The last wheel of a small gear motor turns the shaft that works a pump's cam. It is driven at 30:13 and turns one way at 4 to 5 rpm. Heights count from the plate under the gears.

- Shaft: free-cutting steel, 6.0 mm over a straight knurl that ends at a 6.95 mm shoulder, 9.2 mm up; the wheel comes on from below
- Pinion: steel, 13 teeth, module 0.6, 20°, shift +0.35, 12.9 mm from the shaft's axis, 4.8 to 9.5 mm up
- Below: the pinion's own wheel, which can rise to 5.1 mm
- Above: a bush flange at 9.5 mm, which limits the shaft's upward float
- Motor wall: 10.05 mm from the shaft's axis at the nearest point
- Torque: 0.3 N m, about twice that if the cam jams
- Lubrication: greased once, for life
- Yearly need: 300,000

At 0.3 N m the teeth carry 300 / 9 = 33 N. On a 3.5 mm face at module 0.6 that is 16 MPa, or about 80 MPa at the root with a form factor near 0.2, and twice as much when jammed. That is too much for a moulded gear. Cutting teeth one gear at a time would be slow at 300,000 a year, so the wheel is pressed from steel powder and sintered. Oil soaked into its pores adds to the grease.

It is a plain toothed disc with two flat faces and no hub, the simplest form to press. The 3.5 mm width leaves 0.6 mm above the wheel below, and the pinion covers it fully even with the end float. Thirty teeth with a shift of -0.35 put the tips at 9.4 mm radius, 0.7 mm from the wall.

The bore is 5.96 mm, 0.04 mm under the knurl's crests. The steel stays unhardened so that the knurl can bite. The flat top seats on the shaft's shoulder and faces the bush flange.

The part in CadQuery (millimetres):

```python
"""Output gear; z = 0 is its underside, 5.7 mm above the plate under the gears."""

from math import acos, cos, degrees, pi, radians, sin, tan
import cadquery as cq


def polar(r, angle):
    return (r * cos(radians(angle)), r * sin(radians(angle)))


KNURL_D = 6.0
PRESS_GRIP = 0.04
MESHES = [(0.4, 13, 40), (0.4, 16, 37), (0.5, 11, 29), (0.6, 11, 31), (0.6, 13, 30)]  # module, pinion, wheel
PRESSURE_ANGLE, SHIFT, BACKLASH = radians(20), 0.35, 0.2  # shift and backlash in modules
WHEEL_Z = [(1.7, 3.3), (8.0, 9.4), (5.2, 7.6), (1.6, 4.8), (5.7, 9.2)]


def gear_outline(module, teeth, shift):
    """Involute teeth with round roots, the first tooth on +x."""
    pitch = module * teeth / 2
    base, tip, root = pitch * cos(PRESSURE_ANGLE), pitch + module * (1 + shift), pitch - module * (1.25 - shift)

    def half_angle(r):
        roll = acos(min(1, base / r))
        at_pitch = (pi / 2 + 2 * shift * tan(PRESSURE_ANGLE) - BACKLASH / 2) / teeth
        return degrees(at_pitch + tan(PRESSURE_ANGLE) - PRESSURE_ANGLE - tan(roll) + roll)

    foot = root + 0.25 * module
    radii = [foot + (tip - foot) * k / 4 for k in range(5)]
    step = 360 / teeth
    outline = cq.Workplane("XY").moveTo(*polar(foot, -half_angle(foot)))
    for k in range(teeth):
        rising = [polar(r, k * step - half_angle(r)) for r in radii]
        falling = [polar(r, k * step + half_angle(r)) for r in radii[::-1]]
        outline = (
            outline.spline(rising[1:], includeCurrent=True)
            .lineTo(*falling[0])
            .spline(falling[1:], includeCurrent=True)
            .threePointArc(polar(root, (k + 0.5) * step), polar(foot, (k + 1) * step - half_angle(foot)))
        )
    return outline.close()


def wheel_outline(mesh):
    return gear_outline(MESHES[mesh][0], MESHES[mesh][2], -SHIFT)


outline, (low, high) = wheel_outline(4), WHEEL_Z[4]
result = (
    outline.extrude(high - low)
    .faces(">Z")
    .workplane()
    .hole(KNURL_D - PRESS_GRIP)
)
```
